- Role: join two hangers on a cradle's cross tube to the strut and the brace below them.
- Datum: directly under the cross tube's axis, 90 mm down; x forward, y outboard.
- Above: two upright 15 mm stainless plates, from 35 to 50 mm either side of y = 0, with feet from x = −70 to 90 mm.
- Below: a box strut with 5 mm walls. Its end, cut level, covers x = −20 to 100 mm and y = ±50 mm.
- Also below: a 60 mm round brace, cut level, centred at x = 150 mm and reaching x = 180 mm.
- The lower members end 10 mm under the datum. Going down, both lean 25° inboard, and the brace also 8° forward.
- All joints are welded.
- Load: up to 71 kN, pulling strut and hangers apart.
- Wetted by the sea and left unpainted.
- Four a year.

Hangers, strut and brace have different footprints, and a flat plate between them gives each a full weld all round.

The plate is 275 × 120 mm. It runs from x = −77.5 to 197.5 mm, so a fillet fits beyond the hangers' feet and beyond the brace. In y it reaches 10 mm past both hangers and strut.

The hangers stand right above the strut's side walls, so the upright part of the pull passes nearly straight through and hardly bends the plate. Over the 110 mm where they overlap, two walls, 5.5 mm wide in the level cut, carry 71 kN at about 59 MPa. As the strut leans, up to 71 × sin 25.5° = 31 kN also pulls sideways. The hangers' two feet, each 160 × 15 mm, take this at about 6 MPa in shear, but it bends the hangers and the plate too, which these sums leave out. The 10 mm thickness fills the space between the members.

316 matches the parts around it and needs no paint. The outline is laser-cut with 20 mm corners, and tumbling takes off the sharp edges.

The part in CadQuery (millimetres):

```python
"""Strut cap. Its underside is at z = 0, which is 10 mm under the brief's datum."""

import cadquery as cq

CAP_T = 10

result = (
    cq.Workplane("XY")
    .center(60, 0)
    .rect(275, 120)
    .extrude(CAP_T)
    .edges("|Z")
    .fillet(20)
)
```
